- Middle gear of a robot vacuum's wheel drive: takes the turn of a worm and passes it to the gear on the axle.
- Positions run along its shaft, from the worm's axis, outward positive.
- Worm: nylon, single start, module 0.6, pitch diameter 6.6 mm, axis square to the shaft and 14.1 mm away.
- Axle gear: nylon, 44 teeth, module 0.6, profile shift -0.3, shafts 17.1 mm apart, teeth from 11.0 to 15.5 mm.
- Shaft: steel, 3 mm thick from -9.1 to 13.0 mm, then 2 mm; knurled where the gear sits.
- Bearing walls at -16.0 and 19.1 mm.
- Peak torque on the axle gear 0.12 N m. Runs in grease, in a closed case.
- Two per robot, so 200,000 a year.

The distances fix the teeth: 36 for the worm, since (36 x 0.6 + 6.6) / 2 = 14.1 mm, and 13 for the axle gear, since (13 + 44) x 0.3 = 17.1 mm. Both rows are moulded in one piece, cut in the same half of the mould, so they run true to each other.

Acetal slides well against both nylon partners. The 13-tooth pinion has a shift of +0.3, more than the 0.24 that avoids undercut. Its tooth force is 0.12 N m / 13.2 mm = 9 N, about 11 MPa at the root over 4.5 mm of shared width.

The worm wheel's teeth are straight and 4 mm wide. They touch the thread only near the middle, but the mould opens without turning.

The wheel's web is cored to 1.6 mm, and the hub's wall to between 1.8 and 1.9 mm. Only the pinion end grips the shaft, in a stepped bore of 2.95 and 1.95 mm. The step at 13.0 mm stops it in the right place.

The part in CadQuery (millimetres):

```python
"""Compound gear. Straight-toothed worm wheel and pinion in one, with z = 0 in the middle of the wheel."""

import math
import cadquery as cq

THIN = 1.6  # least wall where the gear is cored
DRAFT = 1
TIGHT = 0.05
PIN_D = 2
GEAR_SHAFT_L = 40
SHAFT_BODY_D, SHAFT_STEPS = 3, (8.9, 31)  # the shaft's thick middle, on whose outer end the gear stops
MODULE, BACKLASH, PRESSURE_ANGLE = 0.6, 0.12, 20
WORM_X = 73.5
WORM_WHEEL_TEETH = 36
PINION_TEETH = 13
SHIFT = 0.3
WORM_WHEEL_W = 4
PINION_X = (84, 89.6)
CASE_X = (54.4, 96.6)


def lean(height, draft=DRAFT):
    return height * math.tan(math.radians(draft))


def turned(*profile):
    return cq.Workplane("XZ").polyline(profile).close().revolve(360, (0, 0, 0), (0, 1, 0))


def involute(z, module, teeth, shift=0.0):
    """A spur gear's outline at height z with a tooth on +x; each flank is an arc through three points of its involute."""
    pitch, angle = module * teeth / 2, math.radians(PRESSURE_ANGLE)
    base, root, tip = pitch * math.cos(angle), pitch - module * (1.25 - shift), pitch + module * (1 + shift)
    middle = (base + tip) / 2

    def unroll(a):
        return math.tan(a) - a

    def half(r):
        thickness = module * (math.pi / 2 + 2 * shift * math.tan(angle)) - BACKLASH / 2
        return thickness / (2 * pitch) + unroll(angle) - unroll(math.acos(min(base / r, 1)))

    def at(r, way, k):
        a = 2 * math.pi * k / teeth + way * half(r)
        return r * math.cos(a), r * math.sin(a)

    outline = cq.Workplane("XY", origin=(0, 0, z)).moveTo(*at(root, -1, 0))
    for k in range(teeth):
        if k:
            outline = outline.lineTo(*at(root, -1, k))
        outline = (
            outline.lineTo(*at(base, -1, k))
            .threePointArc(at(middle, -1, k), at(tip, -1, k))
            .lineTo(*at(tip, 1, k))
            .threePointArc(at(middle, 1, k), at(base, 1, k))
            .lineTo(*at(root, 1, k))
        )
    return outline.close()


half, (pinion, end) = WORM_WHEEL_W / 2, [x - WORM_X for x in PINION_X]
hub, rim = MODULE * (PINION_TEETH / 2 + 1 + SHIFT) + 0.1, MODULE * WORM_WHEEL_TEETH / 2 - 2.5
seat = (sum(CASE_X) - GEAR_SHAFT_L) / 2 + SHAFT_STEPS[1] - WORM_X
body_r, pin_r = (SHAFT_BODY_D - TIGHT) / 2, (PIN_D - TIGHT) / 2

wheel = involute(-half, MODULE, WORM_WHEEL_TEETH).extrude(WORM_WHEEL_W)
post = turned((0, half), (hub + lean(pinion - half), half), (hub, pinion), (0, pinion))
teeth = involute(pinion, MODULE, PINION_TEETH, SHIFT).extrude(end - pinion)

# the hollow under the wheel, then the stepped shaft hole with a lead-in chamfer on each step
core = turned(
    (0, -half),
    (rim, -half),
    (rim, half - THIN),
    (hub - THIN, half - THIN),
    (hub - THIN - 0.3, pinion - THIN),
    (body_r + 0.3, pinion - THIN),
    (body_r, pinion - THIN + 0.3),
    (body_r, seat),
    (pin_r + 0.2, seat),
    (pin_r, seat + 0.2),
    (pin_r, end),
    (0, end),
)

result = wheel.union(post).union(teeth).cut(core)
```
